Please design the piece that joins a lift motor to the end of its boom on a survey drone. There are four on each aircraft, so 600 a year.

Datum: the motor's axis, x toward the boom's tip. The motor hangs below, with four M4 threads on a 48 mm circle at 45° to x, and a shaft end in the middle. The boom's mount has a flat underside, square to the motor's axis, 30 mm wide, from x -62 to -38, with four M4 threads at x -56.5 and -43.5, y ±10.7. The fairing round it leaves 86 mm of width at the motor.

Three motor leads, each 4.2 mm thick and 4.3 mm apart across the boom, come down through the piece at x -20, in a thin braided sleeve. They must not chafe.

The propeller lifts with up to 113 N along the axis, and its torque reaches 3.5 N·m. Motor and piece are to come off together from below. Rain, dust and steady vibration.

Two parallel flat faces, the mount's above and the motor's below, need no more than a flat plate. I mill it from 7075, since a laser leaves fine cracks in the edges of this alloy, and vibration makes them grow. I tumble it so that no sharp edge cuts the leads' sleeve, and anodise it.

The motor is held out 38 mm beyond its support, so bending sets the thickness. The weakest section is at the end of the slot for the leads, 35 mm from the axis. There 32 mm of width is left: 113 × 35 / (32 × 4²/6) = 46 MPa at 4 mm. That is a tenth of what 7075 bears, which suits a part that vibrates all its life.

The plate is 46 mm wide at the motor and tapers to 30 mm at the mount. The slot is 14 mm wide, against 12.8 mm over the three leads. That leaves 0.6 mm a side for the sleeve, which keeps them from chafing. A 14 mm hole clears the shaft end. All eight screw holes are 4.3 mm. The four at the mount are turned from below, so plate and motor drop out as one.

The model, in FreeCAD:

```python
"""Motor plate. About the motor's axis, x toward the boom's tip. It is screwed under the mount, and comes off with the motor."""

import math

import FreeCAD as App
import Part
from FreeCAD import Vector

ROTOR_REACH = 562
TUBE_D = 30
TUBE_REACH = 498
MOTOR_PLATE = (46, 4)
PLATE_SLOT = (-35, -13, 14)
MOUNT_COLLAR = 2
MOUNT_SCREWS = ((-56.5, -43.5), 10.7)
LIFT_MOTOR = (68, 32, 14, 24, 28, 48)


def rounded(corners, radius):
    """A polygon with rounded corners."""
    points = [Vector(x, y, 0) for x, y in corners]
    arcs = []
    for k, corner in enumerate(points):
        before = (points[k - 1] - corner).normalize()
        after = (points[(k + 1) % len(points)] - corner).normalize()
        inward = (before + after).normalize()
        angle = before.getAngle(after) / 2
        reach = radius / math.tan(angle)
        middle = corner + inward * (radius / math.sin(angle) - radius)
        arcs.append((corner + before * reach, middle, corner + after * reach))
    edges = []
    for arc, following in zip(arcs, arcs[1:] + arcs[:1]):
        edges.append(Part.Arc(*arc).toShape())
        edges.append(Part.LineSegment(arc[2], following[0]).toShape())
    return Part.Face(Part.Wire(edges))


def disc(d, x=0.0, y=0.0):
    return Part.Face(Part.Wire(Part.Circle(Vector(x, y, 0), Vector(0, 0, 1), d / 2).toShape()))


def on_circle(size, count=4, first=45):
    angles = [math.radians(first + 360 * k / count) for k in range(count)]
    return [(size / 2 * math.cos(a), size / 2 * math.sin(a)) for a in angles]


def plate(thick, outline, *cutouts):
    """A flat piece about its middle plane."""
    part, *tools = [
        face.translated(Vector(0, 0, -thick / 2)).extrude(Vector(0, 0, thick))
        for face in (outline, *cutouts)
    ]
    return part.cut(tools)


def span(x0, x1, y0, y1, radius):
    return rounded([(x0, y0), (x1, y0), (x1, y1), (x0, y1)], radius)


def motor_screws(motor):
    return on_circle(motor[5])


def mount_screws():
    return [(x, side * MOUNT_SCREWS[1]) for x in MOUNT_SCREWS[0] for side in (-1, 1)]


MOUNT_STEP = TUBE_REACH + MOUNT_COLLAR - ROTOR_REACH

half, thick = MOTOR_PLATE[0] / 2, MOTOR_PLATE[1]
side = [(half, half), (PLATE_SLOT[0], half), (MOUNT_STEP + 0.5, TUBE_D / 2)]
holes = [disc(4.3, *spot) for spot in mount_screws() + motor_screws(LIFT_MOTOR)]

result = plate(
    thick,
    rounded(side + [(x, -y) for x, y in side[::-1]], 4.5),
    span(*PLATE_SLOT[:2], -PLATE_SLOT[2] / 2, PLATE_SLOT[2] / 2, 2),
    disc(14),
    *holes,
)
Part.show(result)
```
